A rental robot has a cat's head, and children will pull its ears. Each robot needs a left and a right one: 2,000 a year.

Datum: the middle of the face, x outward, v up, in mm.

- The head's edge runs through (48, 124), (90, 116) and (125, 98); the ear rises from there, and its tip stays below v 180.
- The two halves of the head leave a slot 22.6 wide and 8.2 deep, centred at x 86, through which the ear is held.
- Inside, at (86, 96), a 2.9 mm screw with a flanged spacer holds it. The spacer's shank is 5 across and 7 long, its flange 10 across.
- The ear must not break, hurt anyone or turn in its slot, and it is wiped with cleaning agents.

A stiff ear would snap or scratch, so this one is solid silicone, pressed in a shut mould. It bends away and springs back.

The blade is 8 mm thick and its outer edge is rounded by 3 mm. Its tip is at v 166, some 50 mm above the head's edge. The foot of the blade follows that edge with 0.2 mm of room.

A tongue 22 mm wide goes down through the slot and keeps the ear from turning. It ends below the screw, in 6 mm corners. The 5 mm hole takes the spacer's shank. As the tongue is 8 mm thick and the shank 7 mm long, the flange squeezes the silicone by 1 mm and then stops, however hard the screw is driven.

Front and back are alike, so the same piece turned round serves the other side, and one mould shape makes both.

CAD program (CadQuery, mm):

```python
"""Ear."""

import cadquery as cq

HEAD_ROWS = [(0, 127, 0), (48, 124, 21), (90, 116, 38), (125, 98, 52), (147, 63, 67), (155, 11, 86), (151, -36, 104), (135, -73, 119),
             (107, -104, 135), (73, -127, 149), (53, -159, 159), (45, -196, 166), (44, -232, 171), (42, -265, 174), (28, -291, 177), (0, -300, 180)]
EAR_ROWS = [(126, 80), (124, 112), (119, 143), (110, 161), (98, 166), (83, 160), (65, 143), (49, 123), (38, 105)]
EAR_T = 8
EAR_SCREW = (86, 96)
TONGUE_W = 22
SPACER_D = 5


def seam(inset=0):
    spots = [cq.Vector(x, v, 0) for x, v, _ in HEAD_ROWS]
    beside = [cq.Vector(-spots[1].x, spots[1].y, 0), *spots, cq.Vector(-spots[-2].x, spots[-2].y, 0)]
    ways = [(b - a).normalized() for a, b in zip(beside, beside[2:])]
    return [p + cq.Vector(w.y, -w.x, 0) * inset for p, w in zip(spots, ways)]


def seam_prism(inset, d0, d1):
    """The right half of the head's outline, from d0 to d1."""
    half = seam(inset)
    return (
        cq.Workplane("XY")
        .workplane(offset=d0)
        .spline(half, tangents=[(half[1].x, 0), (-half[-2].x, 0)], parameters=list(range(len(half))), scale=False)
        .close()
        .extrude(d1 - d0)
    )


x, v = EAR_SCREW
tongue = (
    cq.Workplane("XY", origin=(x, v - 9, 0))
    .box(TONGUE_W, 37, EAR_T, centered=(True, False, True))
    .edges("|Z").edges("<Y").fillet(6)
)

ear = (
    cq.Workplane("XY")
    .spline(EAR_ROWS)
    .close()
    .extrude(EAR_T / 2)
    .faces(">Z").edges("%BSPLINE").fillet(3)
    .mirror("XY", union=True)
    .cut(seam_prism(-0.2, -EAR_T, EAR_T))
    .union(tongue)
    .faces(">Z").workplane(origin=(x, v, 0)).hole(SPACER_D)
)

result = ear
```
